This part holds a turntable bearing up in its seat under the floor of a small robot's turret. The bearing is 37 mm outside and 7 mm wide, and its inner ring, 28.8 mm across, stands still with a 28 mm disc beneath it. Taking the bearing's lower face as datum, the floor's underside is 5.8 mm above and the fixed base 7 mm below. The floor has three M3 threads, evenly spaced at 24 mm from the axis. The turret tips the bearing by 0.62 N·m and no play is allowed, but the thin floor dishes if it is pulled with much more than 500 N. Make 1,500 a year.

The clamp must press firmly without a hard stop, because bearing width and floor height vary and the floor can't take a large pull. A flat ring that bends slightly does that: the screws pull outside the bearing's edge, so the ring is its own spring.

It is laser-cut from 2 mm 6061-T6. Tightened a third of a turn past touching, the screws travel 0.17 mm and give about 500 N in all. The ring presses near the bearing's edge, about 18 mm from the axis. Spread round that circle, 500 N keeps the seat shut up to 500 N × 18 mm / 2 = 4.5 N·m, far above the 0.62 N·m of tipping.

The 30.5 mm bore clears the still inner ring by 0.85 mm all round. The rim is 44 mm across, with three lugs of 4 mm radius round the screws. With 3 mm screw heads below it, the ring passes 2 mm above the base.

The model, in CadQuery:

```python
"""Clamp ring. z = 0 is its underside; the bearing's lower face lies at z = 2. A flat spring under the outer ring: its screws go a third of a turn past touching and no further, for about 500 N in all."""

import math
import cadquery as cq

T = 2.0
CLEAR = {2: 2.2, 3: 3.2, 4: 4.4}
RING_D, RING_BORE, RING_LUG_R, RING_SCREW_R = 44, 30.5, 4, 24
RING_SCREWS = [(RING_SCREW_R * math.cos(a), RING_SCREW_R * math.sin(a)) for a in (0, math.tau / 3, -math.tau / 3)]


def holes(body, points, d):
    """Through holes, square to the sheet."""
    return body.faces(">Z").workplane(origin=(0, 0, 0)).pushPoints(points).hole(d)


rim = cq.Workplane("XY").circle(RING_D / 2).extrude(T)
lugs = (
    cq.Workplane("XY")
    .polarArray(RING_SCREW_R - RING_LUG_R / 2, 0, 360, len(RING_SCREWS))
    .slot2D(3 * RING_LUG_R, 2 * RING_LUG_R)
    .extrude(T)
)
ring = (
    rim.union(lugs)
    .edges("|Z")
    .filter(lambda e: abs(math.hypot(e.Center().x, e.Center().y) - RING_D / 2) < 0.01)
    .fillet(1)
)
ring = holes(ring, [(0, 0)], RING_BORE)
ring = holes(ring, RING_SCREWS, CLEAR[3])

result = ring
```
